This piece is the backbone of a small hot-air engine: it holds the crankshaft and joins the two cylinders. Datum: the shaft axis, x toward the cylinders, z up.

- Shaft: 4 mm, in two flanged ball bearings 4 x 9 x 4 mm (flange 10.3 x 1), one from each side.
- Cylinders: one flat-faced body on each side, clamped together by two M3 screws at x = 65, z = ±5.25. Air crosses between them at x = 65, z = 0, through at least 2 mm, sealed on each side by an O-ring 3.5 x 1 mm.
- One body has a step that squares itself against an end face at x = 70.
- Two posts below, with M3 studs 6 mm long at x = 24.7 and 39.7; their tops are at z = -9.

The piston pulls with 3.4 N, 14 mm to one side of the mid-plane, and a finger starting the engine can push the shaft up or down with 5 N. The bodies run near 80 °C. Yearly need: 3,000.

The loads are tiny: 3.4 × 14 = 48 N·mm, or 0.4 MPa at the bearing bore, and the finger's 5 × 24.7 = 124 N·mm gives no more at the first post. Alignment and sealing decide the shape. I mill it from aluminium 6061 flat bar, 78 long, 18 high and 9 mm thick.

Both bearings share one reamed through bore of 9.02 mm, so they line up by themselves; the 0.02 mm takes retaining compound. Each enters 3 mm up to its flange, leaving 3 mm between them.

A 2.5 mm air port runs straight across. Round it each face has a recess 5.4 mm wide and 0.75 deep, which squeezes the O-ring by 25% and, being 0.1 mm under its outside, grips it during assembly. The screw holes are 3.2 mm, a close fit, because they also line up the cylinders. The underside has two M3 threads 7.5 mm deep for the studs.

CAD program (CadQuery, mm):

```python
"""Frame. Origin on the shaft's axis, in the middle of the bar."""

from math import radians, tan
import cadquery as cq

PITCH = {1.6: 0.35, 2: 0.4, 2.5: 0.45, 3: 0.5, 4: 0.7}
CLOSE_HOLE = 3.2  # ISO 273 fine: the two cylinder screws also line the cylinders up
RETAINED_FIT = 0.02
STAND_X = -23.3
UPPER_PITCH = 15
SHAFT_X = -55.5
FRAME_H, SCREW_X, SCREW_PITCH = 18, 65, 10.5
FRAME_T, FRAME_TAIL, FRAME_NOSE, FRAME_TAP = 9, 8, 70, 7.5
PORT_D = 2.5
SEAL_D = 5.4
SEAL_DEPTH = 0.75
BEARING_D = 9


def pair(pitch, middle=0):
    return middle - pitch / 2, middle + pitch / 2


FRAME_POSTS = pair(UPPER_PITCH, STAND_X - SHAFT_X)


def drilled(d, depth):
    """A blind hole down from z = 0 that ends in the drill's point."""
    return (
        cq.Workplane("XZ")
        .polyline([(0, 0), (0, -depth - d / 2 / tan(radians(59))), (d / 2, -depth), (d / 2, 0)])
        .close()
        .revolve(360, (0, 0), (0, 1))
    )


def tapped(m, depth):
    """A blind thread down from z = 0, drilled two pitches deeper."""
    core = drilled(m - PITCH[m], depth + 2 * PITCH[m])
    return cq.Workplane("XY").circle(m / 2).extrude(-depth).union(core)


frame = (
    cq.Workplane("XZ")
    .moveTo((FRAME_NOSE - FRAME_TAIL) / 2, 0)
    .rect(FRAME_TAIL + FRAME_NOSE, FRAME_H)
    .moveTo(0, 0)
    .circle((BEARING_D + RETAINED_FIT) / 2)
    .moveTo(SCREW_X, 0)
    .circle(PORT_D / 2)
    .pushPoints([(SCREW_X, z) for z in pair(SCREW_PITCH)])
    .circle(CLOSE_HOLE / 2)
    .extrude(FRAME_T / 2, both=True)
)
for side in ("<Y", ">Y"):
    frame = frame.faces(side).workplane(origin=(SCREW_X, 0, 0)).hole(SEAL_D, SEAL_DEPTH)

post_hole = tapped(3, FRAME_TAP).rotate((0, 0, 0), (1, 0, 0), 180)
for x in FRAME_POSTS:
    frame = frame.cut(post_hole.translate((x, 0, -FRAME_H / 2)))

result = frame
```
